Two of these rods keep the tool plate of an air slide from turning or sagging, which makes 6,000 a year. Each is fixed to the plate's rear face, our datum, at a 14 mm H7 bore in a 4.3 mm web, by an M10 x 20 bolt at 35 N m. It slides in two bronze bushes of 25.05 mm bore. With the 50 mm stroke fully out, these lie 56 to 86 mm and 118 to 138 mm behind the datum, and both must still be filled; retracted, the first begins only 6 mm behind it. The worst load is 245 N across the rod, 10 mm in front of the datum. Behind the plate, up to 146 mm of rod fits.

Full support at the end of the stroke asks for 138 mm of rod; 140 mm covers that and a 1 mm lead-in chamfer at the tail. At the middle of the front bush the load bends the rod with 245 x 81 / 1,528 = 13 MPa, and the tool face sinks by about 0.02 mm from this bending, so 25 mm is chosen for stiffness and not strength. The 0.08 mm of play in the bushes lets the tool face sink a further 0.04 + 0.08 x 66 / 82 = 0.10 mm from centre, however stiff the rod is.

The material is hard-chromed, polished C45 bar to f7, nominally 24.97 mm. It is straight, hard and ready to run in bronze, so only the ends are turned and milled.

The plate end has a square shoulder, a 13.98 x 4 mm pilot and a tapped M10 hole with a counterdrilled mouth. Two flats, 22 mm apart, hold the rod against the bolt's torque. They are 4.5 mm long, so they stop 1.5 mm short of the front bush when retracted.

The part in build123d (millimetres):

```python
"""Guide rod. z = 0 is the free tail."""

from collections import namedtuple
from math import radians, tan
from build123d import *

Thread = namedtuple("Thread", "d pitch drill mouth")
M10 = Thread(10, 1.5, 8.5, 10.6)
DRILL_POINT = 140
EDGE = 0.3  # edge break and small lead-in
GUIDE_D = 25
GUIDE_L = 140
GUIDE_CHAMFER = 1
ROD_UNDERSIZE = 0.03  # the rod is cut from hard-chromed, polished f7 bar
PILOT_D, PILOT_L, PILOT_PLAY = 14, 4, 0.02  # in an H7 bore of the plate
GUIDE_FLATS_AF = 22
FLATS_L = 4.5
ROD_RELIEF, ROD_THREAD_DEPTH, ROD_DRILL_DEPTH = 4, 24, 29


def point_length(d):
    """Height of a drill's point."""
    return d / 2 / tan(radians(DRILL_POINT / 2))


def section(*corners):
    """Half section about z, from (diameter, z) corners."""
    with BuildSketch(Plane.XZ) as sketch:
        with BuildLine():
            Polyline([(d / 2, z) for d, z in corners], close=True)
        make_face()
    return sketch.sketch


def rims(builder, *places):
    """The round edges at these (diameter, z) places."""
    return [edge for edge in builder.edges().filter_by(GeomType.CIRCLE)
            if any(abs(2 * edge.radius - d) + abs(edge.arc_center.Z - z) < 0.001 for d, z in places)]


def stepped_hole(*steps):
    """The room of a hole that runs down from z = 0, from (diameter, depth) steps."""
    corners = [(0, 0), *((d, -depth) for d, depth in steps)]
    if steps[-1][0]:
        corners.append((0, -steps[-1][1]))
    with BuildPart() as room:
        revolve(section(*corners), Axis.Z)
    return room.part


def rod_pilot():
    """Stands on a rod's shoulder at z = 0, and locates the rod in the plate."""
    d = PILOT_D - PILOT_PLAY
    with BuildPart() as pilot:
        with BuildSketch():
            Circle(d / 2)
        extrude(amount=PILOT_L)
        chamfer(rims(pilot, (d, PILOT_L)), EDGE)
    return pilot.part


def bolt_hole_in_rod():
    """A tapped hole whose counterdrilled mouth clears the run-out of the bolt's thread."""
    start = ROD_RELIEF + point_length(M10.mouth - M10.d)
    return stepped_hole((M10.mouth, 0), (M10.mouth, ROD_RELIEF), (M10.d, start), (M10.d, ROD_THREAD_DEPTH),
                        (M10.drill, ROD_THREAD_DEPTH), (M10.drill, ROD_DRILL_DEPTH), (0, ROD_DRILL_DEPTH + point_length(M10.drill)))


d = GUIDE_D - ROD_UNDERSIZE
with BuildPart() as rod:
    with BuildSketch():
        Circle(d / 2)
    extrude(amount=GUIDE_L)
    chamfer(rims(rod, (d, 0)), GUIDE_CHAMFER)
    chamfer(rims(rod, (d, GUIDE_L)), EDGE)
    with Locations((0, 0, GUIDE_L)):
        add(rod_pilot())
        with PolarLocations(GUIDE_FLATS_AF / 2, 2):
            Box(GUIDE_D, GUIDE_D, FLATS_L, align=(Align.MIN, Align.CENTER, Align.MAX), mode=Mode.SUBTRACT)
    with Locations((0, 0, GUIDE_L + PILOT_L)):
        add(bolt_hole_in_rod(), mode=Mode.SUBTRACT)

result = rod.part
```
